The work turns on this part: it is the fixed point of a tailstock that steadies long shafts on a milling table.

Requirements:
- Fit 60 degree centre holes to DIN 332.
- Seat in a Morse 2 socket, 17.78 mm at the mouth, and hold there by its taper alone.
- Stand no more than 36 mm out of the socket when seated, because the stand is sized for that reach.
- Reach no more than 65 mm into the socket. A 6.4 mm pin crosses behind it from one side as far as the axis, and a longer shank would shorten the quill's 27 mm stroke.
- Come out without a hammer: the quill draws back and the pin pushes on the shank's end.
- Carry 800 N along its axis and 500 N across it at the point.
- Run in chips and cutting fluid, with grease on the point.
- 300 a year.

Two ground surfaces do the work: a 60 degree point that the shaft rubs on, and a Morse 2 taper that must seat all round. Both need to be hard and true to each other. I turn the centre from O1 tool steel, harden it in oil to 60 HRC and grind point, body and taper afterwards, which removes the distortion from hardening.

The shank is 64 mm long and ends flat, without a tang. A tang would meet the ejector pin sooner and cost stroke. The flat end also gives the pin a square face to push on, although it reaches only to the axis. The end's rim is bevelled.

In front, the taper simply runs on for 4.4 mm until it reaches the 18 mm body. There is no shoulder that could touch the quill before the taper seats. The point stands 36 mm ahead of the gauge line, slightly less once pressed home. It ends in a 0.6 mm flat, since a sharp tip would chip.

The part in build123d (millimetres):

```python
"""Centre."""

from math import radians, tan
from build123d import *

MORSE, MORSE_TAPER, MORSE_L = 17.78, 0.05, 64  # Morse 2, DIN 228
CENTRE_D, CENTRE_OUT, POINT = 18, 36, 60  # DIN 806


def morse(z):
    """Radius of the Morse 2 taper, z behind its gauge line."""
    return (MORSE - MORSE_TAPER * z) / 2


POINT_FLAT = 0.3  # the ground point ends in a small land
CENTRE_PROFILE = [(POINT_FLAT, -CENTRE_OUT), (CENTRE_D / 2, (CENTRE_D / 2 - POINT_FLAT) / tan(radians(POINT / 2)) - CENTRE_OUT),
                  (CENTRE_D / 2, (MORSE - CENTRE_D) / MORSE_TAPER), (morse(MORSE_L - 1), MORSE_L - 1), (morse(MORSE_L) - 1, MORSE_L)]
profile = CENTRE_PROFILE

with BuildPart() as part:
    with BuildSketch(Plane.XZ):
        Polygon((0, profile[0][1]), *profile, (0, profile[-1][1]), align=None)
    revolve(axis=Axis.Z)

result = part.part
```
